- Role: one part that serves as foot pedal and as hand grip, turning freely on a Ø12 spindle.
- Distances are from the crank's face, along the spindle.
- Inner bearing: a bronze bush, 12 × 16 × 12 mm, starting at 5.5 mm.
- Outer end: a separate plug, 32.5 × 19.8 mm and 5 mm deep, closes it at 97.5 mm and carries the outer bush, centred at 93 mm.
- Strap: 2.5 mm rubber with Ø5 holes 40 mm apart, hung on both end faces.
- Leg support: two plates clamp the body above and below, on spacers 25 mm high whose inner faces are 41 mm apart. One spacer is 85 mm long and must not slide along the body.
- Load: 500 N anywhere between the bushes.
- Bare hands and shoes, indoors.
- 12,000 a year.

With 12,000 a year from one mould, this is an injection moulding in PP. A slide forms the hollow from the outer end, which is also the plug's seat. The hollow leaves 2.8 mm of wall above and below near its mouth. At mid-span 500 N gives 10.2 N m, about 5 MPa in the hollow section.

The body is 25.4 mm high, 0.4 mm more than the spacers, so the clamp plates grip it. End flanges 54 mm wide and 3 mm thick stand 86 mm apart inside and trap the 85 mm spacer. Each flange has two headed pegs, Ø5, for the strap.

For the hand, four finger hollows run down each side. For the shoe, both faces have seven grooves, 0.4 mm deep.

The bush seat is bored after moulding to Ø15.9, for a press fit that moulding shrinkage would not hold. A shoulder behind it stops the bush.

CAD program (build123d, mm):

```python
"""Pedal body. Pedal and hand grip alike: z along the spindle from the crank's face, y up."""

from build123d import *

SPINDLE = 12
BUSH = 16
BUSH_LENGTH = 12
BUSH_GRIP = 0.1
BUSH_WALL = 1.5
PEDAL_FROM = 5.5
PEDAL_TO = 97.5
PEDAL_WIDTH = 38
PEDAL_HEIGHT = 25.4
PEDAL_FLANGE = 54
PEDAL_ROOM, PEDAL_END_DEPTH, PEDAL_FLANGE_THICK, PEG_AT, PEG = (32.5, 19.8, 5), 5, 3, 20, 5
TREAD, TREAD_GROOVES, TREAD_PITCH = (1.2, 68, 0.4), 7, 2.6  # width, length and depth of a groove
STRAP = 2.5


def outline(corners, plane=Plane.XY):
    """A polygon; a third number rounds that corner."""
    area = sum(a[0] * b[1] - b[0] * a[1] for a, b in zip(corners, [*corners[1:], corners[0]]))
    with BuildSketch(plane) as shape:
        Polygon(*[c[:2] for c in (corners if area > 0 else corners[::-1])], align=None)
        for c in corners:
            if len(c) > 2 and c[2]:
                fillet(shape.vertices().sort_by_distance((*c[:2], 0))[0], c[2])
    return shape.sketch.face()


def half_section(corners):
    """Corners as (radius, z), to be revolved about Z."""
    return outline(corners, Plane.XZ)


def oblong(width, height, radius, at):
    with BuildSketch() as shape:
        RectangleRounded(width, height, radius)
    return at * shape.sketch.face()


UP = (Align.CENTER, Align.CENTER, Align.MIN)
INNER_HUB_END = PEDAL_FROM + BUSH_LENGTH + BUSH_WALL
BUSH_HUB = BUSH + 2 * BUSH_WALL


def bush_seat(mouth, way):
    """A bush is pressed in from the mouth, past a lead-in and down to a shoulder that clears the spindle. The seat is bored after moulding."""
    r, floor, end = (BUSH - BUSH_GRIP) / 2, mouth + way * BUSH_LENGTH, mouth + way * (BUSH_LENGTH + BUSH_WALL)
    return spun([(0, mouth), (r + 0.5, mouth), (r, mouth + way * 0.5), (r, floor), (SPINDLE / 2 + 0.5, floor), (SPINDLE / 2 + 0.5, end), (0, end)])


def pedal_room():
    """What the slide forms: the hollow, the end piece's seat and a pocket on each side of the inner bush's hub."""
    w, h, r = PEDAL_ROOM
    with BuildPart() as room:
        loft([oblong(w - less, h - less, r - less / 2, Pos(0, 0, z)) for z, less in ((INNER_HUB_END, 1.4), (PEDAL_TO - PEDAL_END_DEPTH, 0), (PEDAL_TO + 1, 0))], ruled=True)
        with BuildSketch(Plane.XY.offset(INNER_HUB_END)) as pockets:
            RectangleRounded(w - 1.4, h - 1.4, r - 0.7)
            Circle(BUSH_HUB / 2, mode=Mode.SUBTRACT)
            fillet(pockets.vertices().filter_by(lambda tip: abs(tip.X) < SPINDLE / 2), 0.9)
        extrude(amount=PEDAL_FROM + PEDAL_FLANGE_THICK - INNER_HUB_END, taper=1)
    return room.part


def spun(corners):
    with BuildPart() as part:
        revolve(half_section(corners), Axis.Z)
    return part.part


def section(width, z):
    a, b = width / 2, PEDAL_HEIGHT / 2
    return outline([(a, 0), (a - 1.2, b, 8), (1.2 - a, b, 8), (-a, 0), (1.2 - a, -b, 8), (a - 1.2, -b, 8)], Plane.XY.offset(z))
with BuildPart() as pedal:
    loft([section(PEDAL_WIDTH + more, z) for z, more in ((PEDAL_FROM + 1, 1.5), (PEDAL_FROM + 14, 0), (PEDAL_TO - 14, 0), (PEDAL_TO - 1, 2.5))], ruled=True)
    with Locations(*[(way * (PEDAL_WIDTH / 2 + 17.7), 0, (PEDAL_FROM + PEDAL_TO) / 2 + k * 17) for way in (1, -1) for k in (-1.5, -0.5, 0.5, 1.5)]):
        for turn in (90, -90):  # finger hollows
            Cone(19, 19.4, PEDAL_HEIGHT, rotation=(turn, 0, 0), align=UP, mode=Mode.SUBTRACT)
    for z, way in ((PEDAL_FROM, -1), (PEDAL_TO, 1)):
        for up in (1, -1):  # flange
            loft([outline([(-half, z - way * lean), (half, z - way * lean), (half, z - way * (PEDAL_FLANGE_THICK - lean)), (-half, z - way * (PEDAL_FLANGE_THICK - lean))], Plane.XZ.offset(up * y)) for y, half, lean in ((0, PEDAL_FLANGE / 2, 0), (PEDAL_HEIGHT / 2 - 0.1, PEDAL_FLANGE / 2 - 1, 0.13))])
        for x in (-PEG_AT, PEG_AT):  # headed pegs for the strap
            neck, head = z + way * STRAP, z + way * (STRAP + 1.8)
            revolve(half_section([(x, z - way), (x + PEG / 2, z - way), (x + PEG / 2, neck), (x + PEG / 2 + 1.2, neck), (x + PEG / 2 + 1.2, neck + way * 0.6), (x + 1.5, head), (x, head)]), Axis((x, 0, 0), (0, 0, 1)))
    for up in (1, -1):  # tread
        with BuildSketch(Plane((0, up * PEDAL_HEIGHT / 2, (PEDAL_FROM + PEDAL_TO) / 2), x_dir=(1, 0, 0), z_dir=(0, -up, 0))):
            with GridLocations(TREAD_PITCH, 0, TREAD_GROOVES, 1):
                Rectangle(*TREAD[:2])
        extrude(amount=TREAD[2], mode=Mode.SUBTRACT)
    add([pedal_room(), bush_seat(PEDAL_FROM, 1)], mode=Mode.SUBTRACT)

result = pedal.part
```
